A survey drone's hull is split at its waist into two plastic shells with 2 mm walls, and this part joins and seals them along one flank, between two arm openings. Take the waist plane as datum: the lower shell ends 1 mm below it and the upper 1 mm above. The part stays in the lower shell for good and follows the shells' inner surface, supplied as a surface file. It backs a foam strip 3 mm thick that reaches 4 mm inward from the hull's outside. Five M3 screws, 10 mm long, come through the upper shell 10 mm above the datum: at -20, 0 and 20 degrees about the flank's middle, and one on each arm fairing, 280 mm from the hull's centre. Seals in the arm openings begin at 299 mm. The joint sees rain and sun and only has to squeeze the foam; 80 are needed a year.

The part must match a surface curved in two directions, and each of its five screws points its own way. Printing in nylon powder gives both without a tool, which suits 80 a year.

Between its lugs the rail is 16 mm high, half below the waist for bonding and half above to lap the upper shell from inside. It is 5 mm thick at the waist. A groove 3 mm high takes the foam's inner edge and leaves 2.8 mm of rail behind it. The groove starts 1 mm below the datum, level with the lower shell's edge, so the foam lies flat across both.

A lug 10 mm across stands behind each screw, square to the shell. It holds a heat-set insert in a 4 mm hole with 3 mm of nylon round it, because a thread cut in nylon would wear when the shell is taken off. The ends stop at 288 mm, clear of the arm seals. The rail is drawn turned by 15 degrees, as it lies in the powder bed.

The model, in build123d:

```python
"""Flank rail."""

import functools
import math
from build123d import *

CLEAR = {3: 3.4, 4: 4.5, 5: 5.5, 6: 6.6}
WALL, BELLY, LEDGE, MOUTH_R = 2, -78, 72, 310
HULL_ROWS = [  # height, half sizes along X and Y, fullness (2 is an ellipse); the rear repeats the front
    (BELLY, 157, 177, 5.4), (-77, 160.5, 180.5, 5.4), (-75, 163, 183, 5.4), (-70, 166, 185.5, 5.3), (-63, 174, 187.5, 4.9),
    (-56, 189, 189.5, 4.1), (-48, 209, 192.5, 3.4), (-36, 229, 198, 2.85), (-22, 244, 204, 2.6), (-10, 251, 207, 2.6),
    (0, 253, 208, 2.6), (10, 251, 207, 2.6), (22, 243, 203, 2.65), (34, 229, 197, 2.95), (45, 210, 191, 3.6),
    (53, 192, 187.5, 4.55), (60, 180, 185.5, 5.45), (66, 175, 184.5, 6), (70, 173, 183.5, 6.2), (LEDGE, 169.5, 180.5, 6.2),
]
POD_ARC = [(170, 56), (250, 47), (MOUTH_R, 20)]  # the fairing of an arm's root: distance along the arm, radius
POD_BLEND = 16
UPSTAND, UPSTAND_TOP, UPSTAND_EDGE, UPSTAND_FOOT, UPSTAND_DRAFT = (321, 347, 48.5), 82, 5, 1, 5  # a raised rim round the opening centres the canopy and sheds water
WAIST_T, WAIST_W, WAIST_GAP = 3, 4, 2  # foam between the shell's halves, and the gap that it is squeezed to
SEAM_H, SEAM_W, SEAM_END, SEAM_LUG = 16, 7, 288, (10, 9)  # rails bonded in the lower half lap the waist from inside and carry its foam
SEAM_SCREW_Z, SEAM_TURNS, SEAM_POD_R = 10, (-20, 0, 20), 280  # the thin upper half is screwed to the rails
TOP = (Align.CENTER, Align.CENTER, Align.MAX)
FLIP = Rot(180, 0, 0)
SQUARE = Rot(0, 0, -45)  # a shell has its arms along X and Y; this turns what is given in the body's axes to the shell's


def holes(places, d, depth, z=0):
    """Holes that run down from z, at points or along the -Z of locations."""
    with Locations(*[p if isinstance(p, Location) else Pos(*p, z) for p in places]):
        Cylinder(d / 2, depth, align=TOP, mode=Mode.SUBTRACT)


def hull(wall):
    """The hull, lofted through its level sections; with a wall, its inside."""
    count, rings = 48, []
    for z, a, b, n in HULL_ROWS:
        ways = [(math.cos(t := 2 * math.pi * k / count), math.sin(t)) for k in range(count)]
        rings.append([Vector(a * c, b * s).rotate(Axis.Z, -45) * (abs(c) ** n + abs(s) ** n) ** (-1 / n) + Vector(0, 0, z) for c, s in ways])
    sections = []
    for i, ring in enumerate(rings):
        if 0 < i < len(rings) - 1:
            rises = [(above - p).normalized() + (p - below).normalized() for below, p, above in zip(*rings[i - 1:i + 2])]
            outward = [(ring[(k + 1) % count] - ring[k - 1]).cross(rise).normalized() for k, rise in enumerate(rises)]
        else:
            outward = [Vector(0, 0, 1 if i else -1)] * count
        points = [p - way * wall for p, way in zip(ring, outward)]
        sections.append(Wire([Edge.make_spline(points, periodic=True, parameters=list(range(count + 1)))]))
    return Solid.make_loft(sections)


def pod(wall):
    """The fairing of one arm root, along X."""
    with BuildPart() as fairing:
        with BuildSketch(Plane.XZ):
            with BuildLine(mode=Mode.PRIVATE):
                arc = ThreePointArc(*POD_ARC)
            with Locations(arc.arc_center):
                Circle(arc.radius - wall)
            with Locations((POD_ARC[0][0], 0)):
                Rectangle(MOUTH_R - POD_ARC[0][0], 100, align=Align.MIN, mode=Mode.INTERSECT)
        revolve(axis=Axis.X)
    return fairing.part


@functools.cache
def fuselage(wall):
    """Hull and pods blended into one body, between belly and ledge."""
    with BuildPart() as body:
        add(hull(wall))
        with PolarLocations(0, 4):
            add(pod(wall))
        fillet([e for e in body.edges().filter_by(GeomType.BSPLINE) if 250 < e.length < 450], POD_BLEND + wall)
    return body.part


def upstand(wall):
    """The raised rim that the battery opening is cut in; with a wall, its inside."""
    with BuildPart() as rim:
        with BuildSketch(Plane.XY.offset(LEDGE - wall)):
            add(SQUARE * RectangleRounded(UPSTAND[0] - 2 * wall, UPSTAND[1] - 2 * wall, UPSTAND[2] - wall, mode=Mode.PRIVATE))
        extrude(amount=UPSTAND_TOP - LEDGE, taper=UPSTAND_DRAFT)
        fillet(rim.faces().sort_by(Axis.Z)[-1].edges(), UPSTAND_EDGE - wall)
    return rim.part


def half_body(wall, keep):
    if keep == Keep.BOTTOM:
        return fuselage(wall).split(Plane.XY.offset(-WAIST_GAP / 2), keep)
    with BuildPart() as body:
        add(fuselage(wall).split(Plane.XY.offset(WAIST_GAP / 2), keep))
        add(upstand(wall))
        ledge = body.faces().filter_by(Plane.XY).sort_by(Axis.Z)[-2]
        fillet(ledge.inner_wires()[0].edges(), UPSTAND_FOOT + wall)
    return body.part


@functools.cache
def seam_screws(side):
    """Where the screws of one stretch of the waist bear on the shell, in its axes; side is +1 for the right flank and -1 for the rear."""
    rays = [Axis((0, 0, SEAM_SCREW_Z), Vector(1, 0, 0).rotate(Axis.Z, turn - 45 * side)) for turn in SEAM_TURNS]
    rays += [Axis((SEAM_POD_R, 0, SEAM_SCREW_Z), (0, -side, 0)), Axis((0, -side * SEAM_POD_R, SEAM_SCREW_Z), (1, 0, 0))]
    hits = [max(fuselage(0).find_intersection_points(ray), key=lambda hit: hit[0].dot(ray.direction)) for ray in rays]
    return [Plane(point, z_dir=normal).location for point, normal in hits]


def waist_strip(side, near, far, end):
    """A strip inside the waist's outline from one pod to the next, between two depths, in the shell's axes."""
    rim = max(half_body(0, Keep.BOTTOM).faces().filter_by(Plane.XY), key=lambda face: face.center().Z).outer_wire()
    along = [(rim @ (k / 200), rim % (k / 200)) for k in range(200)]
    along = sorted(((p, way) for p, way in along if 0 < p.X < MOUTH_R - 0.5 and 0 < -side * p.Y < MOUTH_R - 0.5), key=lambda item: abs(item[0].Y) / item[0].X)
    inward = [(p - Vector(0, 0, p.Z), Vector(way.Y, -way.X) * math.copysign(1, p.Y * way.X - p.X * way.Y)) for p, way in along]
    with BuildSketch() as strip:
        with BuildLine():
            outer, inner = (Spline(*[p + way * depth for p, way in inward]) for depth in (near, far))
            Line(outer @ 0, inner @ 0)
            Line(outer @ 1, inner @ 1)
        make_face()
        Rectangle(2 * end, 2 * end, mode=Mode.INTERSECT)
    return strip.sketch


SEAM_INSERT_L = 5
SEAM_LIE = {1: Rot(0, 0, -15), -1: Rot(0, 0, 15)}  # a rail lies slantwise in the powder bed
side = 1

lie, (lug_d, lug_l) = SEAM_LIE[side], SEAM_LUG
screws = [lie * at for at in seam_screws(side)]
with BuildPart() as rail:
    extrude(lie * waist_strip(side, 0, SEAM_W, SEAM_END), SEAM_H / 2, both=True)
    with Locations(*screws):
        Cylinder(lug_d / 2, lug_l, align=TOP)
    add(lie * fuselage(WALL), mode=Mode.INTERSECT)
    extrude(lie * Pos(0, 0, -WAIST_GAP / 2) * waist_strip(side, 0, WAIST_W + 0.2, SEAM_END + 2), WAIST_T, dir=(0, 0, 1), mode=Mode.SUBTRACT)
    holes(screws, CLEAR[3], lug_l)
    holes([at * Pos(0, 0, -lug_l) * FLIP for at in screws], 4, SEAM_INSERT_L)

result = rail.part
```
